An eight-channel air pipette picks up disposable 200 microlitre tips. Each channel needs a hollow stem that carries the tip and joins it to the air chamber above.

- Datum: underside of the aluminium chamber block, z = 0. The stem's lower end is at z = -51.
- The chamber's floor is at z = 10, and the piston comes down to z = 11. The block is bored to suit the stem; channels are 9 mm apart.
- Tip: mouth 5.2 mm wide, bore narrowing by 0.07 mm per mm, pushed on 7 mm deep with 10 N. It must seal.
- A tip may stand 0.41 mm off centre.
- An ejector with 5.8 mm bores covers the stem to z = -42.5 and slides down 7 mm. Stems must be exchangeable from below with the ejector in place.
- Little enclosed air; airtight at the block.
- Wiped with 70% ethanol.
- We need 1,600 a year.

The tip sets the lower end: a cone of 4.75 mm that widens by 0.07 mm per mm. Seated 7 mm deep, it measures 5.24 mm at the 5.2 mm mouth, a light press fit. A plain 4.75 mm end would find tips only 0.22 mm off centre, so the last millimetre narrows to 3.5 mm, which allows (5.2 - 3.5)/2 = 0.85 mm.

Above the cone the stem is 5.5 mm and passes through the ejector. That leaves no room for spanner flats, so a hexagon socket in the nose takes a 1.5 mm key from below.

The shoulder sits 4 mm inside the block. The 6 mm M4 end then finishes flush with the chamber's floor, out of the piston's way. Its 3 mm neck seats a small O-ring.

The bore is 1.5 mm and holds about 1.77 x 61 = 108 microlitres of air. Drilling it 61 mm deep would be slow, so the stem is turned from heavy-walled stainless tube, which also stands the ethanol.

The model, in CadQuery:

```python
"""Nozzle."""

import math
import cadquery as cq

CONE_Z, CONE_D, CONE_TAPER, NOZZLE_D = -51, 4.75, 0.07, 5.5  # tip cone 200
NOSE_D, NOSE_L, KEY, KEY_L = 3.5, 1, 1.55, 2.3  # the chamfer finds a tip that stands 0.85 off; a 1.5 hex key fits the bore
NOZZLE_SEAT = 4

# threaded end from its shoulder at z = 0, with relief and chamfer
m, length, pitch = 4, 6, 0.7
root, relief = round(m - 1.4 * pitch, 1), 1.5

end = CONE_Z - NOZZLE_SEAT
profile = [  # (diameter, z)
    (0, end),
    (NOSE_D, end),
    (CONE_D + CONE_TAPER * NOSE_L, end + NOSE_L),
    (NOZZLE_D, end + (NOZZLE_D - CONE_D) / CONE_TAPER),
    (NOZZLE_D, 0),
    (root, 0),
    (root, relief),
    (m, relief),
    (m, length - 0.5),
    (m - 1, length),
    (0, length),
]

nozzle = (
    cq.Workplane("XZ")
    .polyline([(d / 2, z) for d, z in profile])
    .close()
    .revolve(360, (0, 0), (0, 1))
    .faces("<Z")
    .workplane(origin=(0, 0, end))
    .hole(2 * 0.75)
)
key = (
    cq.Workplane("XY", origin=(0, 0, end))
    .polygon(6, KEY / math.cos(math.pi / 6))
    .extrude(KEY_L)
)

result = nozzle.cut(key)
```
